Design the cover of a small sheet-metal box that holds air valves or terminals on a laboratory test rig.

- The box's opening is 256 × 181 mm inside, with walls 2 mm thick.
- The cover must lie flush with the rim, so that nothing catches on it.
- Four M4 screws come in through the two long walls, 110 mm either side of the middle and 15 mm below the rim. The cover must hold them without loose nuts.
- It keeps out dust and fingers and carries no other load.
- It comes off for service with one hand tool.
- Each rig has three such boxes, so 60 covers are needed a year.

Screws that enter from the side need something to bite on inside the wall. I bend a lip down along each long edge and press M4 clinch nuts into it, through 5.4 mm holes at 110 mm from the middle and 15 mm down. The lips are 22 mm deep, which leaves metal below the nuts.

The lid is 2 mm S235, laser cut, bent and powder coated. It measures 180 mm over the lips, 1 mm less than the opening. A lid of the full 181 mm doesn't go in: powder coat adds about 0.08 mm to each lip, which makes it some 0.2 mm too wide, and a coated box takes away as much again. At 180 mm there is 0.5 mm on each side before coating and about 0.3 mm after it, which the screws close as they draw lips and walls together. Along its length it is 255.4 mm, which leaves 0.3 mm at each end. The short edges have no lips, so there are only two bends and no corners to close.

CAD program (build123d, mm):

```python
"""Valve lid. Closes the boxes that hold valves or terminals.

It is drawn upside down: its outer face, which lies flush with the rim, is on z = 0, and the lips point up.
"""

from build123d import *

SHEET, BEND_R, SEAM = 2, 2, 0.3
LID_LIP, LID_SCREW = 22, 15
LID_PLAY = 0.5  # between each lip and its wall, before both are powder coated
VALVE_BOX = (260, 185, 90)
CLINCH_HOLE = 5.4
X = Vector(1, 0, 0)
Z = Vector(0, 0, 1)
UP, DOWN = (Align.CENTER, Align.CENTER, Align.MIN), (Align.CENTER, Align.CENTER, Align.MAX)


def both(size):
    return (-size / 2, size / 2)


def drill(plane, spots, d, depth):
    with Locations(plane), Locations(*spots):
        Cylinder(d / 2, depth, align=DOWN, mode=Mode.SUBTRACT)


def outline(points, radius=0, plane=Plane.XY):
    with BuildSketch(plane) as sketch:
        Polygon(*points, align=None)
        if radius:
            fillet(sketch.vertices(), radius)
    return sketch.sketch


def wall(size, side):
    """The outside of a box's wall: x runs along it from its middle and y up from the floor. Walls 0 to 3 face +x, +y, -x and -y."""
    out = X.rotate(Axis.Z, 90 * side)
    return Plane(out * size[side % 2] / 2, Z.cross(out), out)


def fold(size, side, span=None, slant=0):
    """Bends a wall up from the floor. Walls 1 and 3 close the corners; slant cuts one top corner back."""
    plane, knee, height = wall(size, side), BEND_R + SHEET, size[2]
    half = size[1 - side % 2] / 2
    flat = half - knee
    wide = half if side % 2 else half - SHEET - SEAM
    lo, hi = span or (-wide, wide)
    a, b = max(lo, -flat), min(hi, flat)
    with BuildSketch(Plane(plane.origin + plane.x_dir * a, plane.z_dir, -plane.x_dir)) as bend:
        with Locations((-knee, knee)):
            Circle(knee)
            Circle(BEND_R, mode=Mode.SUBTRACT)
            Rectangle(knee, knee, align=(Align.MIN, Align.MAX), mode=Mode.INTERSECT)
    extrude(bend.sketch, b - a, dir=plane.x_dir)
    relief = knee + SHEET
    points = [(a, knee), (b, knee), (b, relief), (hi, relief), (hi - max(slant, 0), height), (lo - min(slant, 0), height), (lo, relief), (a, relief)]
    extrude(outline(list(dict.fromkeys(points)), plane=plane), SHEET, dir=-plane.z_dir)


def floor(size):
    Box(*(s - 2 * (BEND_R + SHEET) for s in size[:2]), SHEET, align=UP)


def lid_screws(size):
    return [(s * (size[0] / 2 - 20), size[2] - LID_SCREW) for s in (-1, 1)]


def lid_nuts(size):
    return [(u, LID_SCREW) for u, _ in lid_screws(size)]


def lid_size(size):
    return (size[0] - 2 * (SHEET + SEAM) + 2 * (BEND_R + SHEET), size[1] - 2 * (SHEET + LID_PLAY), LID_LIP)


def lid(size):
    """Lies flush in its box, on two lips with clinch nuts."""
    own = lid_size(size)
    floor(own)
    for side in (1, 3):
        fold(own, side, both(own[0] - 2 * (BEND_R + SHEET)))
        drill(wall(own, side), lid_nuts(size), CLINCH_HOLE, SHEET)


with BuildPart() as cover:
    lid(VALVE_BOX)

result = cover.part
```
